Ten magnets are glued round a steel rotor core, and something has to set their spacing and their end position while the adhesive cures. It then stays in the motor.

The core is 75 mm across and 50 long. Each magnet is 22.2 wide and 50 long, flat-sided, on a 0.05 mm bond; they stand 36° apart. A tight band goes over them afterwards and crosses the gaps at a radius of 40.0. Take the core's rear end as datum. A fixed bearing hub begins 3.5 mm behind it, and balancing putty must still reach a recess 56 across in that end.

The rotor turns at up to 3000 r/min and the magnets run at about 110 °C. 20,000 rotors a year.

One moulding does both jobs: a ring on the core's end stops the magnets, and ten fingers between them set the pitch. PPS with 40% glass keeps its size at 110 °C, and moulding suits the thin fingers and the volume.

The ring is 2 mm thick, which leaves 1.5 mm to the fixed hub. Its 62 mm bore keeps the putty recess open, and its 80 mm outside backs the magnets without passing the band.

Flat-sided magnets leave gaps that widen outward. The fingers follow them, from 0.95 mm at the core to 2.25 mm at the top, with 0.05 mm of play a side. They are 2 mm high, so they end 0.4 mm under the band and carry none of its tension. A length of 15 mm guides each magnet's end, and half a degree of draft frees the fingers from the mould.

CAD program (build123d, mm):

```python
"""Magnet comb. z = 0 lies on the core's rear end. The magnets stop on its ring, and its fingers hold them at their pitch."""

import math
from build123d import *

INSULATOR_DRAFT = 0.5
POLES = 10
CORE_D = 75
MAGNET_W = 22.2
BOND = 0.05
COMB_D, COMB_BORE, COMB_T, FINGER_L, FINGER_H = 80, 62, 2, 15, 2


def outline(points, plane=Plane.XY):
    """A closed outline through (x, y) corners; a third number rounds that corner."""
    with BuildSketch() as flat:
        with BuildLine():
            Polyline(*[p[:2] for p in points], close=True)
        make_face()
        for radius in sorted({p[2] for p in points if len(p) == 3}):
            corners = [p[:2] for p in points if p[2:] == (radius,)]
            fillet([v for v in flat.vertices() if any(math.dist((v.X, v.Y), c) < 1e-6 for c in corners)], radius)
    face = flat.sketch.face()
    return plane * (face if face.normal_at().Z > 0 else -face)


def section(points):
    """Half a section, as (radius, z) corners, to revolve about Z."""
    return outline(points, Plane.XZ)


half, foot = math.pi / POLES, CORE_D / 2 + BOND
finger = [(x, way * (x * math.sin(half) - MAGNET_W / 2 - BOND) / math.cos(half)) for x, way in ((foot, -1), (foot + FINGER_H, -1), (foot + FINGER_H, 1), (foot, 1))]
with BuildPart() as comb:
    revolve(section([(COMB_BORE / 2, 0), (COMB_BORE / 2 + 0.1, -COMB_T), (COMB_D / 2 - 0.1, -COMB_T), (COMB_D / 2, 0)]), Axis.Z)
    with BuildSketch():
        with PolarLocations(0, POLES, 180 / POLES):
            add(outline(finger))
    extrude(amount=FINGER_L, taper=INSULATOR_DRAFT)

result = comb.part
```
